After a stator is wound, something must shut each slot's mouth and keep apart the two coils that share the slot, at 325 V and up to 155 °C; it is pushed in endwise, and 12,000 a year are used. Measured from the axis along the centrelines of the two neighbouring teeth, which stand 30 degrees apart, the slot's film lining has its lips' inner faces at 28.45 mm, its floor at 40.95 mm and its side walls 4 mm from each centreline, and the lips end 6.3 mm from it. The film is 0.25 mm thick, and its lips reach 0.3 mm past the tips of the steel. The coils begin at 29.05 mm and leave a 2.4 mm lane between them; the stack is 80 mm long, the lining stands 2.5 mm out at each end, and beside the mouth the end turns rise 6 mm. Copper to bare steel needs 3 mm of creepage.

One constant section does both jobs, a T whose head closes the mouth and whose stem parts the coils. That suits an extruded PPSU profile cut to length, and the material bears the winding's heat.

The head is 0.5 mm thick, bent to follow both lips, and passes under the coils with 0.1 mm to spare. It laps each lip by 2 mm. Together with the head's own edge and the way round the lip's end, this makes the 3 mm path to the steel.

The stem is 0.8 mm thick in a 2.4 mm lane, so it slides past uneven wire. Its corners stop 0.2 mm short of the floor, and the head stops 0.3 mm short of the side walls. A length of 92 mm puts 6 mm out at each end, as far as the end turns rise there. Varnish fixes it afterwards.

The part in CadQuery (millimetres):

```python
"""Slot wedge."""

from math import cos, radians, sin
import cadquery as cq

SLOTS = 12
STACK_L = 80
TOOTH_W = 7.5
SHOE_X = 28.2
YOKE_X = 41.2
LINER_T = 0.25
WEDGE_T, WEDGE_STEM, WEDGE_PLAY, WEDGE_OVER = 0.5, 0.8, 0.3, 6
HALF_SLOT = 180 / SLOTS


def polar(r, angle):
    return r * cos(radians(angle)), r * sin(radians(angle))


def turned(point, angle):
    (x, y), (c, s) = point, polar(1, angle)
    return x * c - y * s, x * s + y * c


# Slid in after winding: its head shuts the mouth and laps both lips of the liner (3 of creepage to the iron), its stem parts the two coils
c, s = polar(1, HALF_SLOT)
face, back, edge = SHOE_X + LINER_T, SHOE_X + LINER_T + WEDGE_T, TOOTH_W / 2 + LINER_T + WEDGE_PLAY
half = [turned((face, edge), -HALF_SLOT), turned((back, edge), -HALF_SLOT),
        ((back - s * WEDGE_STEM / 2) / c, -WEDGE_STEM / 2), ((YOKE_X - LINER_T) / c - WEDGE_PLAY, -WEDGE_STEM / 2)]
wedge = (
    cq.Workplane("XY")
    .polyline([(face / c, 0), *half, *((x, -y) for x, y in reversed(half))])
    .close()
    .extrude(STACK_L + 2 * WEDGE_OVER)
)

result = wedge
```
